- Spreads the force of two bolts over a flat, high-current joint (8.8 kA), so that copper is pressed on copper all over.
- The copper end under it is 64 mm wide, or 70 mm in one joint, and in some joints is a pack of thin foils. The joint's useful length is 40 mm.
- Two M12 bolts pass 17 mm either side of the joint's centre, across its width. Each is tightened to 70 Nm (about 29 kN) on a conical spring washer of 29 mm outside diameter.
- The current passes below this piece, not through it.
- The joint warms and cools with every weld; the air is damp.
- Four joints in each gun, 600 pieces a year.

Without a plate, two 29 mm washers would dent the soft copper and leave the rest of the joint loose. A plate of 40 × 64 mm covers the whole contact, but for 3 mm a side on the 70 mm end. The bolts' 58 kN then presses on about 2,260 mm² with 26 MPa on average.

Stainless 304 is harder than the copper and doesn't rust in damp air, so it needs no plating that the washers could scrape off. It conducts poorly, which is no loss here.

The plate is 6 mm thick and laser-cut. The two 13.5 mm holes are 34 mm apart, which leaves 5 mm between the washers and keeps their outer rims just on the plate. The corners have a 4 mm radius. After cutting, the plates are tumbled: a burr on the underside would bite into the foils.

CAD program (CadQuery, mm):

```python
"""Shunt clamp."""

import cadquery as cq

CLEAR = {3: 3.4, 4: 4.5, 5: 5.5, 6: 6.6, 8: 9, 10: 11, 12: 13.5}
SHUNT_W = 64
CLAMP_PLATE = (40, SHUNT_W, 6)
CLAMP_Y = (-17, 17)
CLAMP_HOLES = [(0, y) for y in CLAMP_Y]


def make_shunt_clamp():
    return (
        cq.Workplane("XY")
        .box(*CLAMP_PLATE, centered=(True, True, False))
        .edges("|Z")
        .fillet(4)
        .faces(">Z")
        .workplane(origin=(0, 0, 0))
        .pushPoints(CLAMP_HOLES)
        .hole(CLEAR[12])
    )


result = make_shunt_clamp()
```
